This is a fixed corner of a cart's deck, over a caster. Datum is the deck's middle; x and y in mm.

**Around it:** a raised rim at x = −1097.5 and y = 1097.5. Lift-out hatches share its supporting beams, up to the lines x = −410 and y = −182.5. Neighbouring plates are 10 thick, and all tops must be level.

**Below:** beams leave two clear bays from x = −1067.5 to −460: y = −132.5 to 132.5, and y = 232.5 to 1067.5. Two flat ribs, 110 × 20, cross the larger along x at y = 510 and 790.

**Above:** a 5 mm sheet with a 35 mm finger hole at (−915, 175); a finger must hook under it. Border strips take M5 screws at (−600, 1047.9) and at x = −1047.9, y = 1047.9, 850, 280, 35 and −35.

It bears 5 t on a 400 mm square. The same piece, turned half round, serves the opposite corner: 120 a year.

Laser-cut S235 plate, 10 mm thick to match its neighbours, is welded to the beams. It measures 683.5 × 1,276 mm, which leaves 2 mm to the rim and to each hatch line. It laps the end beam by 28 mm and the shared beams by 48.

With the load in the middle of the larger bay, 49 kN on 400 mm bends a 607.5 mm span with 49 / 4 × (0.6075 − 0.2) = 5.0 kN m. Two ribs and about 500 mm of plate take that at roughly 125 MPa, if nothing is carried the other way. Over the smaller bay the plate spans 265 mm alone, at about 160 MPa at most.

The finger opening is 55 mm, so it undercuts the 35 mm hole above by 10 mm all round.

Six M5 threads go straight through. The laser leaves them out: they are spotted through the border strips, drilled and tapped once the plate is welded in, so that welding distortion doesn't shift them against the border.

The part in CadQuery (millimetres):

```python
"""Deck plate."""

import cadquery as cq

LENGTH = 2300  # the deck is square
SKIN = 2.5  # sheet outside the frame
RIM_W, BORDER_W, RIM_GAP = 50, 100, 2  # the gap takes up what the welded frame strays
FINGER_AT = (-915, 175)
HALF = LENGTH / 2
FACE = HALF - SKIN  # outer face of the frame
RECESS = FACE - RIM_W
INLAY = HALF - RIM_W - BORDER_W
BORDER_IN, BORDER_OUT = INLAY + 0.25, RECESS - RIM_GAP
BORDER_LINE = (BORDER_IN + BORDER_OUT) / 2
BORDER_SCREWS = [(s * x, t * y) for s in (-1, 1) for t in (-1, 1) for x, y in [(200, BORDER_LINE), (600, BORDER_LINE), (BORDER_LINE, BORDER_LINE), (BORDER_LINE, 850), (BORDER_LINE, 280), (BORDER_LINE, 35)]]
STATION_Y = 650
DECK_T, HATCH_GAP, FINGER_ROOM = 10, 2, 55
EDGE_W = 80
BEAM_W = 100
MAIN_X = 410  # middle of the beam shared with the hatches
INNER = FACE - EDGE_W
BAY_HALF = INNER - STATION_Y
BAY_Y = STATION_Y - BAY_HALF - BEAM_W / 2


def within(span):
    x0, x1, y0, y1 = span
    return [(x, y) for x, y in BORDER_SCREWS if x0 < x < x1 and y0 < y < y1]


def slab(span, t):
    x0, x1, y0, y1 = span
    return cq.Workplane("XY").box(x1 - x0, y1 - y0, t, centered=False).translate((x0, y0, 0))


def shrunk(x0, x1, y0, y1, by):
    return x0 + by, x1 - by, y0 + by, y1 - by


DECK_PLATE = shrunk(-RECESS, -MAIN_X, -BAY_Y, RECESS, HATCH_GAP)

screw_holes = cq.Workplane("XY").pushPoints(within(DECK_PLATE)).circle(5 / 2).extrude(DECK_T)
# a finger hooks under the inlay here
finger_hole = cq.Workplane("XY").pushPoints([FINGER_AT]).circle(FINGER_ROOM / 2).extrude(DECK_T)

result = slab(DECK_PLATE, DECK_T).cut(screw_holes).cut(finger_hole)
```
